- Closes the top of the fan's space in a processor heatsink, so that air goes through the fins
- Two fin stacks, tops level with the fan's top, leave a gap of 31.4 mm along the air. Each is 74 mm wide for the first 24.6 mm from the gap, then narrows
- The fan is 60 mm wide, centred; upright metal cheeks begin 30.5 mm either side of the centreline and end level with it
- Pressure: up to 300 Pa either way
- At most 1 mm may be added to the height
- Must come off by hand when the fan is changed; a new one may then be fitted
- Warm air inside a server, flame class V-0
- 50,000 a year

The load is tiny: 300 Pa on 61 x 31.4 mm is about 0.6 N. A film can carry that, and needs no screws or folded edges. I take self-adhesive polycarbonate, V-0, 0.25 mm thick, cut on a steel-rule die.

The width of 61 mm brings the edges to the two cheeks. The length of 78 mm leaves 23.3 mm on each stack, just short of where the stack narrows. That gives about 2,800 mm² of glued overlap for the 0.6 N.

Adhesive covers only the parts over the stacks, so the film does not stick to the fan and can be peeled off to reach it. Corners are rounded to 0.8 mm.

The model, in FreeCAD:

```python
"""Cover film."""

import FreeCAD as App
import Part
from FreeCAD import Vector

COVER_W, COVER_L, COVER_T, LABEL_R = 61, 78, 0.25, 0.8  # the cover has adhesive over the stacks only; its airflow arrow is print
w = COVER_W
h = COVER_L
t = COVER_T

label = Part.makeBox(w, h, t, Vector(-w / 2, -h / 2, 0))
corners = [
    e for e in label.Edges
    if abs(e.Vertexes[0].Z - e.Vertexes[1].Z) > t / 2
]
label = label.makeFillet(LABEL_R, corners)

result = label
Part.show(result)
```
